- Takes the motor's drive in a model servo and passes it to a small pinion on the same axis. Datum: that axis, and the top of the bush below the gear.
- Driven by a brass pinion of 10 teeth, module 0.3, 20°, shift +0.4, 9 mm away; the ratio is 5:1.
- Fixed to a bronze pinion of 12 teeth, module 0.3, shift +0.5. From 0.05 to 1.25 mm height its teeth are turned down to 3.92 mm, over a root of 3.15 mm.
- Room: another wheel turns from 1.65 mm up; the side walls are 17.8 mm apart. A 6.6 mm shaft turns 11.25 mm away, on the side opposite the driving pinion, and the hood round that pinion comes within 8.2 mm of the axis.
- Stall torque 0.039 N m, both ways; about 3,200 rpm, in grease.
- Run-out of the teeth to the hole: 0.03 mm.
- Yearly need: 20,000.

At stall the teeth carry 0.039 N m / 7.5 mm = 5 N. On a 1.2 mm face that is about 50 MPa of bending, so the wheel can be brass, turned from bar and hobbed. The ratio sets 50 teeth. A shift of -0.4 matches the driving pinion and keeps the centre distance at 9 mm; the tips measure 15.36 mm.

The hole is broached to the form of the bronze pinion's turned-down teeth, and is 0.02 mm smaller across them. Torque then passes from flank to flank and doesn't hang on friction, which would be uncertain on a seat less than 1 mm long between its countersinks and a thin pinion.

Both faces are countersunk at 120° to a 4.3 mm mouth, so the teeth find their way in at the press. The wheel is hobbed on an arbor through this hole, which keeps the run-out within 0.03 mm. The body is a flat disc, since at this thickness a recess would save little.

The model, in build123d:

```python
"""First wheel. Origin: on the axis, at the lower face, which is 0.05 mm above the top of the bush."""

from collections import namedtuple
from math import acos, cos, pi, radians, sin, tan
from build123d import *

MOUTH = 0.2
Gear = namedtuple("Gear", "module teeth shift backlash angle", defaults=[20])
ROOT_FILLET = 0.35  # modules
WHEEL_1 = Gear(0.3, 50, -0.4, 0.05)
PINION_1 = Gear(0.3, 12, 0.5, 0.01)
WHEEL_1_FACE = 1.2
STUB_1 = 3.9
PRESS = 0.02
SINK_ANGLE = 120
UPRIGHT = (Align.CENTER, Align.CENTER, Align.MIN)
HANGING = (Align.CENTER, Align.CENTER, Align.MAX)


def polar(r, angle):
    return (r * cos(angle), r * sin(angle))


def tip_d(gear):
    return gear.module * (gear.teeth + 2 + 2 * gear.shift)


def root_d(gear):
    return gear.module * (gear.teeth - 2.5 + 2 * gear.shift)


def half_tooth(gear, r, thin):
    """Half the angle that a tooth spans at radius r."""
    pitch_r, angle = gear.module * gear.teeth / 2, radians(gear.angle)
    thick = gear.module * (pi / 2 + 2 * gear.shift * tan(angle)) - gear.backlash - thin
    roll = acos(min(1, pitch_r * cos(angle) / r))
    return thick / (2 * pitch_r) + tan(angle) - angle - (tan(roll) - roll)


def tooth_arcs(gear, tip, root, thin, hollow=0):
    """Three points on each flank, tip and root of an involute outline; the first tooth lies on +X. The roots are rounded over the height hollow."""
    step = 2 * pi / gear.teeth
    radii = [root / 2 + hollow, (root / 2 + hollow + tip / 2) / 2, tip / 2]
    arcs = []
    for k in range(gear.teeth):
        rise = [polar(r, k * step - half_tooth(gear, r, thin)) for r in radii]
        fall = [polar(r, k * step + half_tooth(gear, r, thin)) for r in reversed(radii)]
        onward = polar(radii[0], (k + 1) * step - half_tooth(gear, radii[0], thin))
        arcs += [rise, [rise[-1], polar(tip / 2, k * step), fall[0]], fall, [fall[-1], polar(root / 2, (k + 0.5) * step), onward]]
    return arcs


def toothed(gear, tip, root, thin=0, hollow=0):
    return Face(Wire([Edge.make_three_point_arc(*arc) for arc in tooth_arcs(gear, tip, root, thin, hollow)]))


def tooth_gaps(gear):
    """What the hob takes from a blank."""
    with BuildSketch() as gaps:
        Circle(tip_d(gear) / 2 + 0.1)
        add(toothed(gear, tip_d(gear) + 0.03, root_d(gear), hollow=ROOT_FILLET * gear.module), mode=Mode.SUBTRACT)
    return gaps.sketch


def section(points):
    """Half the section of a turned piece, from (diameter, z) points."""
    with BuildSketch(Plane.XZ) as half:
        Polygon(*[(d / 2, z) for d, z in points], align=None)
    return half.sketch


def spline_hole(mate, stub_d):
    """The form of a pinion's turned-down teeth, less the press."""
    return mate, stub_d, root_d(mate), PRESS / 2, ROOT_FILLET * mate.module


def sink_depth(stub_d):
    """To the point of the countersink that leads a pinion's stub into its wheel."""
    return (stub_d / 2 + MOUTH) / tan(radians(SINK_ANGLE / 2))


gear = WHEEL_1
face = WHEEL_1_FACE
stub_d = STUB_1
mate = PINION_1

with BuildPart() as wheel:
    revolve(section([(tip_d(gear), 0), (tip_d(gear), face), (0, face), (0, 0)]), Axis.Z)
    extrude(tooth_gaps(gear), amount=face, mode=Mode.SUBTRACT)
    if mate:
        extrude(toothed(*spline_hole(mate, stub_d)), amount=face, mode=Mode.SUBTRACT)
    else:
        Hole(stub_d / 2)
    Cone(stub_d / 2 + MOUTH, 0, sink_depth(stub_d), align=UPRIGHT, mode=Mode.SUBTRACT)
    with Locations((0, 0, face)):
        Cone(0, stub_d / 2 + MOUTH, sink_depth(stub_d), align=HANGING, mode=Mode.SUBTRACT)

result = wheel.part
```
